Four lugs on the end walls of a thin steel air box let threaded rods pull the box down onto a filter. Each lug takes one rod.

- The end wall is 1.2 mm steel. It is painted after the lugs are on.
- The M8 rod runs parallel to the wall, 28 mm out from it, and pulls down with 400 N through a weld nut on the lug. The nut is a DIN 929 M8, with a centring spigot 10.5 mm across.
- A fixed sleeve, 13 mm across, stands round the rod. The lug must land on its top, which is the height datum.
- The wall reaches 118 mm above that datum. Below it, a 19 mm lip sticks out from the wall, its upper face 10 mm down.
- Free width along the wall: 110 mm. The next wall is 76 mm away.
- 1,600 a year.

The rod's offset is the problem: 400 N at 28 mm puts 11.2 N·m into a wall only 1.2 mm thick. The lug is therefore a channel, open upward, with two gussets that run 88 mm up the wall. Over that height the moment becomes a couple of about 11,200 / 88 = 127 N, shared by two weld lines 100 mm apart.

The flat bottom, 100 x 44 mm, lands on the sleeve and has a 10.7 mm hole, 28 mm out, for the rod and the nut's spigot. At 3 mm thick, with its ends held by the gussets, it sees about 400 x 94 / 8 = 4.7 N·m, or 94 MPa across the hole.

The spigot sets the hole's size. A 9 mm hole would clear the rod, but it is 1.5 mm too small for the spigot, and the nut couldn't sit flat to be welded. Round the 10.7 mm hole, the sleeve still bears on a ring about 1 mm wide.

The gussets taper toward the outer edge, where the moment is small.

It is laser cut and bent from DC01, which welds to the steel box and takes the same paint.

The model, in CadQuery:

```python
"""Plenum lug. A channel on the plenum; its gussets spread the lift rod's pull over the sheet.

Drawn upside down: the face that lands on the sleeve is at z = 0, on top, and the gussets run down from it.
The plenum's wall is at x = 0.
"""

import cadquery as cq

SHELF_S = 888
SUPPLY_FILTER = (1118, 381, 75)
SQUEEZED = 4
PLENUM_S, PLENUM_LIP = 1100, 19
PLENUM = (SUPPLY_FILTER[0] - 2 * PLENUM_LIP, SUPPLY_FILTER[1] - 2 * PLENUM_LIP, PLENUM_S - SHELF_S - SUPPLY_FILTER[2] - 2 * SQUEEZED)
LUG = (44, 100, 88)
LUG_T = 3
LIFT_X = 568

reach, width, drop = LUG
inside = (
    cq.Workplane("XY", origin=(0, 0, -drop))
    .box(reach, width - 2 * LUG_T, drop - LUG_T, centered=(False, True, False))
    .edges("|X and >Z")
    .fillet(LUG_T)
)
lug = (
    cq.Workplane("XZ")
    .polyline([(0, 0), (0, -drop), (16, -drop), (16, -38), (reach, -12), (reach, 0)])
    .close()
    .extrude(width / 2, both=True)
    .edges("|X and >Z")
    .fillet(2 * LUG_T)
    .cut(inside)
    .faces(">Z")
    .workplane(origin=(LIFT_X - PLENUM[0] / 2, 0, 0))
    .hole(10.7)  # for the weld nut's spigot, 10.5 across
)

result = lug
```
